This lid closes the tool-release cylinder of a spindle. Heights count from the nose face, positions from the axis.

The cylinder ends at 427: bore 110, outside 165, ten M5 screws on a 153 circle at 30, 60, 90, 120, 135, 217.5, 232.5, 270, 300 and 330 degrees. Those at 60, 120, 232.5 and 300 are tie screws, which pass through the cylinder into the ring below it. The piston stops against the lid at 418, with up to 5.7 kN. Only its middle, 44 across, touches; the rest lies 2 mm lower and lets the air in. Its 22 mm rod passes up through.

At 6 bar the lid feeds the piston's top, return air (radius 74, 105 degrees) and sealing air (-55, -32), all from G1/8 fittings above. Motor leads need 11 mm at (65, 0).

On top, at 442, a flat terminal box covers x 35 to 99, y ±75, on M4 screws at (47, ±18) and (71, ±16). A sensor block takes M3 at (-29, ±8); its 5 mm sensor reaches the rod from -x at 450. A bellows cuff for 44 mm starts at 458. A clip takes M4 at (-17, 55). Beside the lid stands a servo motor, its near face at x -87.

Dusty place; must conduct to earth; 300 a year.

The worst lift is the piston's 5.7 kN against its stop, or 0.57 kN for each of the ten screws. The four tie screws carry more during a release: 6 bar over the piston, 110 across less the 22 mm rod, lifts lid and cylinder together with up to 5.5 kN, and only the ties hold them to the ring. That is 1.4 kN each, a fifth of the 7 kN or so to which an M5 of class 8.8 is tightened. Aluminium 6061-T6 is enough for that.

The spigot, 109.88 with an O-ring, and the 22 mm rod guide are turned in one chucking, so the guide lies within 0.06 of the cylinder's axis, half the spigot's play in the bore. The guide is 20 long and has its own O-ring.

The flange is 15 thick, which leaves room for the M4 threads and the air ports. The screws sit in notches milled down to 435. Their 5 mm heads end 2 mm below the top, and the terminal box lies flat over four of them.

A boss 44 across and 20 high carries the bellows. Its bore opens to 28, and a 5.5 hole in its side lets the sensor through.

Sealing air crosses from its port to its way down through a 4 mm drilling at 432, plugged at the rim. Joint faces and threads stay bare for the earth.

The part in CadQuery (millimetres):

```python
"""Lid."""

from math import cos, radians, sin
import cadquery as cq

EDGE = 0.5  # break on turned edges
SLIP = 0.12
COARSE = {3: 0.5, 4: 0.7, 5: 0.8}
G18 = (9.73, 0.907)


def polar(r, angle):
    return (r * cos(radians(angle)), r * sin(radians(angle)))


def circle_of(r, angles):
    return [polar(r, a) for a in angles]


AIR_D = 4
BARREL_D = 165
BARREL_TOP = 427
LID_TOP = 442
LID_FLAT_X = -77
SCREW_R = 76.5
NOTCH_W = 10.5
LID_NOTCH_Z = 435
LID_ANGLES = (30, 90, 135, 217.5, 270, 330)
TIE_ANGLES = (60, 120, 232.5, 300)
CYLINDER_D = 110
PISTON_TOP = 418
UPPER_ROD_D = 22
LID_SEAL_Z = 422.5
UPPER_SEAL_Z = 428
BOSS_D = 44
BOSS_TOP = 462
RETURN_ANGLE = 105
UNCLAMP_AT, CLAMP_AT, PURGE_AT = (-13, -45), polar(74, RETURN_ANGLE), (-34, -32)
PURGE_DOWN = (-55, PURGE_AT[1])
PURGE_Z = 432
LEAD_X = 65
LEAD_D = 11
BLOCK_X = -29
BLOCK_SENSOR_Z = 450

LID_SCREWS, TIE_SCREWS = circle_of(SCREW_R, LID_ANGLES), circle_of(SCREW_R, TIE_ANGLES)
BLOCK_SCREWS = [(BLOCK_X, y) for y in (-8, 8)]
BOX_SCREWS = [(x, s * y) for x, y in ((47, 18), (71, 16)) for s in (-1, 1)]


def seal_groove(floor, z, cord):
    """A ring that cuts a seal groove from outside down to its floor diameter."""
    return (
        cq.Workplane("XY", origin=(0, 0, z - 0.65 * cord))
        .circle(floor / 2 + 10)
        .circle(floor / 2)
        .extrude(1.3 * cord)
    )


def seal_recess(floor, z, cord):
    """A disc that cuts a seal groove into a bore."""
    return cq.Workplane("XY", origin=(0, 0, z - 0.65 * cord)).circle(floor / 2).extrude(1.3 * cord)


def drilled(at, d, depth, z=LID_TOP):
    """Holes going down from height z."""
    return cq.Workplane("XY", origin=(0, 0, z)).pushPoints(at).circle(d / 2).extrude(-depth)


def tapped(at, d, depth, pitch):
    """Blind threads from the lid's top; each has three pitches of core hole under it."""
    return drilled(at, d, depth).union(drilled(at, d - pitch, depth + 3 * pitch))


def cross_hole(x, y, z, d, depth):
    """A hole along +x."""
    return cq.Workplane("YZ", origin=(x, y, z)).circle(d / 2).extrude(depth)


# turned body, its square outer corners chamfered
spigot_r = (CYLINDER_D - SLIP) / 2
barrel_r = BARREL_D / 2
boss_r = BOSS_D / 2
rod_r = UPPER_ROD_D / 2
bore_r = 28 / 2
lid = (
    cq.Workplane("XZ")
    .polyline([
        (spigot_r - EDGE, PISTON_TOP),
        (spigot_r, PISTON_TOP + EDGE),
        (spigot_r, BARREL_TOP),
        (barrel_r - EDGE, BARREL_TOP),
        (barrel_r, BARREL_TOP + EDGE),
        (barrel_r, LID_TOP - EDGE),
        (barrel_r - EDGE, LID_TOP),
        (boss_r, LID_TOP),
        (boss_r, BOSS_TOP - EDGE),
        (boss_r - EDGE, BOSS_TOP),
        (bore_r + EDGE, BOSS_TOP),
        (bore_r, BOSS_TOP - EDGE),
        (bore_r, LID_TOP - 4),
        (rod_r + EDGE, LID_TOP - 4),
        (rod_r, LID_TOP - 4 - EDGE),
        (rod_r, PISTON_TOP + EDGE),
        (rod_r + EDGE, PISTON_TOP),
    ])
    .close()
    .revolve(360, (0, 0, 0), (0, 1, 0))
    .cut(seal_groove(CYLINDER_D - 6, LID_SEAL_Z, 3.5))
    .cut(seal_recess(UPPER_ROD_D + 5.2, UPPER_SEAL_Z, 3))
)

# notches for the screw heads, open to the rim
outer_r = BARREL_D / 2 + 8
notch = (
    cq.Workplane("XY", origin=(0, 0, LID_NOTCH_Z))
    .center((SCREW_R + outer_r) / 2, 0)
    .slot2D(outer_r - SCREW_R + NOTCH_W, NOTCH_W)
    .extrude(LID_TOP - LID_NOTCH_Z)
)
for angle in LID_ANGLES + TIE_ANGLES:
    lid = lid.cut(notch.rotate((0, 0, 0), (0, 0, 1), angle))

# flat on the side
lid = lid.cut(
    cq.Workplane("XY")
    .box(20, 2 * BARREL_D, 100, centered=(False, True, False))
    .translate((LID_FLAT_X - 20, 0, PISTON_TOP - 10))
)

lid = (
    lid
    # lid and tie screws
    .cut(drilled(LID_SCREWS + TIE_SCREWS, 5.5, LID_NOTCH_Z - BARREL_TOP, LID_NOTCH_Z))
    # motor leads
    .cut(drilled([(LEAD_X, 0)], LEAD_D, LID_TOP - BARREL_TOP))
    # unclamping air
    .cut(drilled([UNCLAMP_AT], 6, LID_TOP - PISTON_TOP))
    # clamping air
    .cut(drilled([CLAMP_AT], 5, LID_TOP - BARREL_TOP))
    # air ports G1/8
    .cut(tapped([UNCLAMP_AT, CLAMP_AT, PURGE_AT], G18[0], 8.5, G18[1]))
    # box screws
    .cut(tapped(BOX_SCREWS, 4, 10, COARSE[4]))
    # block screws
    .cut(tapped(BLOCK_SCREWS, 3, 8, COARSE[3]))
    # clip hole
    .cut(tapped([(-17, 55)], 4, 6, COARSE[4]))
    # sealing air down
    .cut(drilled([PURGE_DOWN], 5, PURGE_Z - BARREL_TOP + 3, PURGE_Z + 3))
    # sealing air cross way
    .cut(cross_hole(LID_FLAT_X, PURGE_AT[1], PURGE_Z, AIR_D, PURGE_AT[0] - LID_FLAT_X))
    .cut(cross_hole(LID_FLAT_X, PURGE_AT[1], PURGE_Z, 8, 5))
    # its plug
    .cut(cross_hole(LID_FLAT_X + 5, PURGE_AT[1], PURGE_Z, 5, 7))
    .cut(cross_hole(LID_FLAT_X + 5, PURGE_AT[1], PURGE_Z, 5 - COARSE[5], 7 + 3 * COARSE[5]))
    # piston sensor
    .cut(cross_hole(-BOSS_D / 2, 0, BLOCK_SENSOR_Z, 5.5, 9))
)

result = lid
```
